Some customers fit a camera in the robot's base; the others need the opening closed from below. Please draw the closure.

All positions are in plan, from the robot's centre, with x to the rear. The opening runs from x = -142 to -110 and from y = 24 to 62, in a flat underside. M3 threads wait at (-149, 21), (-149, 58), (-128, 74) and (-111, 74). A cable slot begins at x = -103 and must stay open. The flat underside ends at x = -157.

It carries no load beyond a stray knock from a tray or a hand, indoors and dry. It comes off whenever a camera goes in. 400 a year.

This only has to cover a hole of 32 by 38 mm and survive a knock, so a flat blank does it: DC01 sheet, 1.2 mm thick, cut by laser and painted. There is nothing to bend and no tool to pay for.

The outline follows the four given threads and leaves 7 to 8 mm from each hole's centre to the nearest edge. That gives five sides, with one corner cut off slantwise between the second and third screws. The plate laps the opening by at least 6 mm all round. It ends at x = -104, 1 mm short of the cable slot, and at x = -156 in front, inside the flat. Holes of 3.4 mm give the M3 screws some play, and corners of 4 mm don't catch a sleeve.

CAD program (CadQuery, mm):

```python
"""Port plate."""

import cadquery as cq

PORT_PLATE, PORT_T = [(-156, 14), (-156, 63), (-132, 82), (-104, 82), (-104, 14)], 1.2
PORT_SCREWS = [(-149, 21), (-149, 58), (-128, 74), (-111, 74)]
SCREWS = {2: (3.8, 2, 1.5, 2.2, 0.4), 2.5: (4.5, 2.5, 2, 2.9, 0.45), 3: (5.5, 3, 2.5, 3.4, 0.5), 4: (7, 4, 3, 4.5, 0.7), 5: (8.5, 5, 4, 5.5, 0.8), 6: (10, 6, 5, 6.6, 1), 8: (13, 8, 6, 9, 1.25)}


plate = cq.Workplane("XY").polyline(PORT_PLATE).close().extrude(PORT_T).edges("|Z").fillet(4)
bores = cq.Workplane("XY").pushPoints(PORT_SCREWS).circle(SCREWS[3][3] / 2).extrude(PORT_T)

result = plate.cut(bores)
```
